Climbers in thick gloves wind an ice screw by this grip, about 28 turns each time. It spins on a fixed steel axle while the fingers hold it still.

Zero is the top of the axle's flange, 8.5 mm across. From there a 6 mm shank with a 0.4 mm root radius rises to 13.5 mm. A washer, 8 mm across and 0.5 mm thick, sits on the shank's end. A rivet head, 5.6 mm across, tops it at 14.9 mm and is formed with the grip already in place, so a punch must reach it from above. The washer holds the grip on; leave about 0.5 mm of end play.

Sideways push is up to 150 N. Expect ice, water, −30 °C and knocks on rock. Nothing limits the outside except the hand and low mass. 10,000 a year.

Polyamide 6 is tough, light and runs on steel without grease; at 10,000 a year it is injection moulded.

The grip is 25 mm long and swells from 9 mm at the foot to 15.4 mm near the top, so that a glove doesn't slide off. Two rows of 14 flutes give hold. They open toward the two ends and stop short of the widest ring. The mould parts there and pulls straight off along the axis.

The bearing is 13 mm long, which leaves 0.5 mm of end play under the washer. Its bore is 6.3 mm, widening to 6.5 mm at the foot for draft. The axle's root radius is 6 + 2 × 0.4 = 6.8 mm across at the flange, so a sharp edge at the foot would ride up on it, by as much as 0.4 mm under a sideways push, and use up that much of the end play. The bore therefore has a 0.5 mm × 45° chamfer at the foot, which clears the radius even when the bore is pushed against the shank. It leaves 12.5 mm of the bearing to carry the push: at 150 N the pressure averages 150/(6 × 12.5) = 2 MPa, with several times that at its ends.

Above the bearing an 8.4 mm recess takes the washer and lets the riveting punch in. It also cores out the thick head and keeps the wall under 4 mm, which limits sink marks.

The part in CadQuery (millimetres):

```python
"""Knob."""

import math
import cadquery as cq

KNOB_L, KNOB_FOOT_D, KNOB_D, KNOB_WIDEST = 25, 9, 15.4, 19.5
CROWN_R, KNOB_SLOPE = 7.5, 14
FLUTES, FLUTE_R = 14, 1.5
LONG_FLUTE = [(5.7, -1), (6.6, 9), (8.25, 17.4)]  # radius and height of the flute's centre line
SHORT_FLUTE = [(6.3, 26.2), (7.85, 23.6), (8.45, 21.2)]
KNOB_BORE, KNOB_BEARING, RECESS_D, DRAFT = 6.3, 13, 8.4, 0.5
FOOT_CHAMFER = 0.5  # clears the axle's root radius


def crown(angle):
    """Point of the crown's arc at an angle in degrees."""
    a = math.radians(angle)
    return (KNOB_D / 2 - CROWN_R + CROWN_R * math.cos(a), KNOB_WIDEST + CROWN_R * math.sin(a))


top = math.degrees(math.asin((KNOB_L - KNOB_WIDEST) / CROWN_R))
draft = math.tan(math.radians(DRAFT))
foot = KNOB_BORE / 2 + (KNOB_BEARING - FOOT_CHAMFER) * draft  # the bore's radius where the chamfer begins
knob = (
    cq.Workplane("XZ")
    .moveTo(*crown(top))
    .threePointArc(crown((top - KNOB_SLOPE) / 2), crown(-KNOB_SLOPE))
    .tangentArcPoint((KNOB_FOOT_D / 2, 0), relative=False)  # waist
    .lineTo(foot + FOOT_CHAMFER, 0)
    .lineTo(foot, FOOT_CHAMFER)
    .lineTo(KNOB_BORE / 2, KNOB_BEARING)
    .lineTo(RECESS_D / 2, KNOB_BEARING)
    .lineTo(RECESS_D / 2 + (KNOB_L - KNOB_BEARING) * draft, KNOB_L)
    .close()
    .revolve(360, (0, 0, 0), (0, 1, 0))
)

for row, (start, middle, end) in enumerate((LONG_FLUTE, SHORT_FLUTE)):
    line = cq.Workplane("XZ").moveTo(*start).threePointArc(middle, end)
    section = cq.Plane(origin=(start[0], 0, start[1]), xDir=(0, 1, 0), normal=line.val().tangentAt(0))
    ball = cq.Workplane("XY", origin=(end[0], 0, end[1])).sphere(FLUTE_R + 0.02)
    flute = cq.Workplane(section).circle(FLUTE_R).sweep(line).union(ball)
    for i in range(FLUTES):
        angle = row * 180 / FLUTES + i * 360 / FLUTES
        knob = knob.cut(flute.rotate((0, 0, 0), (0, 0, 1), angle))

result = knob
```
